The rod of a small air cylinder carries a pusher plate that must not turn by more than 1 degree either way. Lengths are from the rod's tip.

- 0 to 22 mm: M10x1.25 end for the user's fork and a lock nut.
- A guide 12 mm long, made to match the rod with 0.04 mm of play, sits in a 15 mm bore. The rod seal is passed over the tip and can be replaced.
- 122.3 to 142.3 mm: piston stack with an 8 H7 bore, pushed against a shoulder and clamped by an M8x1 nut 4 mm thick. An O-ring seals on the stem.
- Free room behind the stack: 8 mm.
- Travel 50.6 mm at up to 0.8 m/s.
- Loads: 491 N thrust, 2.5 kN blows along the rod, 0.25 N m twist, 10 N sideways at the tip.
- Dusty air, no greasing.

The rod's own section can stop the turn. A hexagon 10 mm across flats is the smallest that still carries a full M10 thread. With 0.8 mm corner radii it measures 11.3 over corners, which leaves about 1.8 mm of guide wall in the 15 mm bore. The flats touch 2.4 mm from their middles, so 0.04 mm of play lets the rod turn about 0.5 degrees.

Stainless 303 is bought as precision-drawn hexagon, so only the ends are turned and threaded, and the flats are polished for the seal.

Behind the M10 thread, an 8 mm neck sees 2500 / 50 = 50 MPa in a blow. A cone from 9.6 to 11.6 mm leads the seal onto the corners.

The stem is 7.97 mm. Its M8 thread starts 3 mm inside the stack, so the nut clamps the stack before it runs out of thread, and it ends 5.5 mm behind it.

The part in FreeCAD (millimetres):

```python
"""Piston rod."""

import math

import FreeCAD as App
import Part
from FreeCAD import Vector

STROKE = 50
ROD_STANDOUT = 28  # ISO 6432 WF: shoulder of the rod to mounting face, retracted
PIVOT_LENGTH = 104 + STROKE  # ISO 6432 XC: shoulder of the rod to pivot, retracted
PIVOT_ROOM = 12  # ISO 6432 L: pivot to rear shoulder, for the cheeks of a clevis
BODY_L = PIVOT_LENGTH - ROD_STANDOUT - PIVOT_ROOM  # between the covers' shoulders
EDGE = 0.3  # broken edges
HEAD_L = 15
SPIGOT_L = 7.7
COVER_L = HEAD_L + SPIGOT_L
ROD_AF, ROD_CORNER = 10, 0.8  # ISO 691 spanner 10
TIP_D = 10
TIP_L = 22
TIP_CHAMFER = 0.8
NECK_D, NECK_L = 8, 3.5
CONE_D, CONE_L = 9.6, 1.8  # leads the seal onto the hexagon
ROD_BLANK_D = 11.6  # clears the hexagon's corners
STEM_D, STEM_PLAY = 8, 0.03
STUD_PITCH, STUD_L, STUD_CHAMFER = 1, 5.5, 0.7  # M8x1 on the stem's end
PISTON_L = 6
HOLDER_L = 4.8
BEAD_L = 1
MAGNET_L = 3
MAGNET_PLAY = 0.2
BUMPER_T = 2
HUB_L = BUMPER_T + BEAD_L
MAGNET_SEAT_L = MAGNET_L + MAGNET_PLAY
STACK_L = HUB_L + PISTON_L + MAGNET_SEAT_L + HOLDER_L + HUB_L
TRAVEL = BODY_L - 2 * COVER_L - (STACK_L - 2 * BEAD_L)  # 50.6: ISO 6432 allows the stroke +1.5/0
TIP_X = -(TIP_L + ROD_STANDOUT + TRAVEL)
PISTON_X = COVER_L + BUMPER_T
HEX_END = PISTON_X - HUB_L - TIP_X
STUD_START = HEX_END + STACK_L - 3 * STUD_PITCH  # the thread runs out inside the holder, so the nut can clamp
ROD_L = HEX_END + STACK_L + STUD_L


def half_section(points):
    """A face in the XZ plane from (diameter, z) points, to be revolved."""
    corners = [Vector(d / 2, 0, z) for d, z in points]
    return Part.Face(Part.makePolygon(corners + corners[:1]))


def turned(points):
    """The half section revolved about the Z axis."""
    return half_section(points).revolve(Vector(0, 0, 0), Vector(0, 0, 1), 360)


def polar(radius, angle):
    """A point in the XY plane, with the angle in degrees."""
    return Vector(radius * math.cos(math.radians(angle)), radius * math.sin(math.radians(angle)), 0)


def rod_section():
    """The rod's hexagon with its rounded corners."""
    centre_r = (ROD_AF / 2 - ROD_CORNER) / math.cos(math.radians(30))
    arcs = []
    for angle in range(30, 390, 60):
        centre = polar(centre_r, angle)
        arcs.append([centre + polar(ROD_CORNER, angle + turn) for turn in (-30, 0, 30)])
    edges = []
    for i, (start, middle, end) in enumerate(arcs):
        edges.append(Part.Arc(start, middle, end).toShape())
        edges.append(Part.LineSegment(end, arcs[(i + 1) % 6][0]).toShape())
    return Part.Face(Part.Wire(edges))


TIP_OUTLINE = [(TIP_D - 2 * TIP_CHAMFER, 0), (TIP_D, TIP_CHAMFER), (TIP_D, TIP_L - NECK_L - (TIP_D - NECK_D) / 2),
               (NECK_D, TIP_L - NECK_L), (NECK_D, TIP_L)]
BLANK_OUTLINE = [(CONE_D, TIP_L), (ROD_BLANK_D, TIP_L + CONE_L), (ROD_BLANK_D, HEX_END)]
STEM_OUTLINE = [(STEM_D - 2 * STUD_CHAMFER, ROD_L), (STEM_D, ROD_L - STUD_CHAMFER), (STEM_D, STUD_START),
                (STEM_D - STEM_PLAY, STUD_START - EDGE), (STEM_D - STEM_PLAY, HEX_END)]

tip = turned([(0, 0), *TIP_OUTLINE, (0, TIP_L)])
stem = turned([(0, HEX_END), *STEM_OUTLINE[::-1], (0, ROD_L)])

hexagon = rod_section().extrude(Vector(0, 0, HEX_END - TIP_L)).translated(Vector(0, 0, TIP_L))
hexagon = hexagon.common(turned([(0, TIP_L), *BLANK_OUTLINE, (0, HEX_END)]))

rod = hexagon.multiFuse([tip, stem]).removeSplitter()

result = rod
Part.show(result)
```
